Two chain sprockets turn one above the other on a fixed, upright 50 mm axle, inside the boom of a taphole drill. Something must keep them apart so that each stays in line with its own chain. Their inner faces stand 101.5 mm apart. Each sprocket has a 55 mm bore, filled flush by a bronze bush that runs on the axle. Beyond each sprocket's hub, 0.5 mm is free to the lug that holds the axle. The 50.8 mm rod of the slewing ram passes between the chains, with its centre 66.3 mm from the axle's, and leaves a free space 81 mm in diameter round the axle. The upper sprocket and its bush weigh 2.1 kg, and part of their 11 kg chain hangs on them. Besides this weight, only small side forces from chain misalignment act here, and the sprockets turn slowly, about one and a half turns per swing. The boom is closed but not dust-tight. The yearly need is ten.

This piece keeps the sprockets apart and carries the upper one, but it must never clamp them. I turn it from S355 tube, which leaves little to remove, and leave it bare.

It is 101.3 mm long, which leaves 0.2 mm free between the two faces: enough to turn freely. By weight the lower sprocket sinks 0.5 mm onto its lug and the upper one 0.7 mm, still far too little to put a chain out of line over its free strand of about a metre. On the other strand the ram's crosshead comes within about 90 mm of the axle, but the chain has 1.8 mm of side play each way on the crosshead's teeth, which takes up the 0.7 mm. The 50.3 mm bore slides over the axle without a fitted seat.

The outside is 62 mm. That reaches past the 55 mm bush and gives a ring 3 mm wide on the sprocket's own steel face, so the weight and the side force do not rest on the thin bush alone. Even with the whole chain on it, about 130 N, this ring bears less than 0.3 N/mm². It is also well inside the free space, 9.9 mm clear of the ram's rod. Edges are broken by 0.5 mm so that they do not scrape the bushes.

The model, in CadQuery:

```python
"""Return spacer."""

import cadquery as cq

ROW_Z = 60
RETURN_AXLE_D = 50
RETURN_TOOTH_W = 18.5


def ring(bore, d, length, edge=1):
    return (
        cq.Workplane("XY")
        .circle(d / 2)
        .circle(bore / 2)
        .extrude(length)
        .faces("<Z or >Z")
        .edges()
        .chamfer(edge)
    )


def make_return_spacer():
    return ring(RETURN_AXLE_D + 0.3, 62, 2 * ROW_Z - RETURN_TOOTH_W - 0.2, 0.5)


result = make_return_spacer()
```
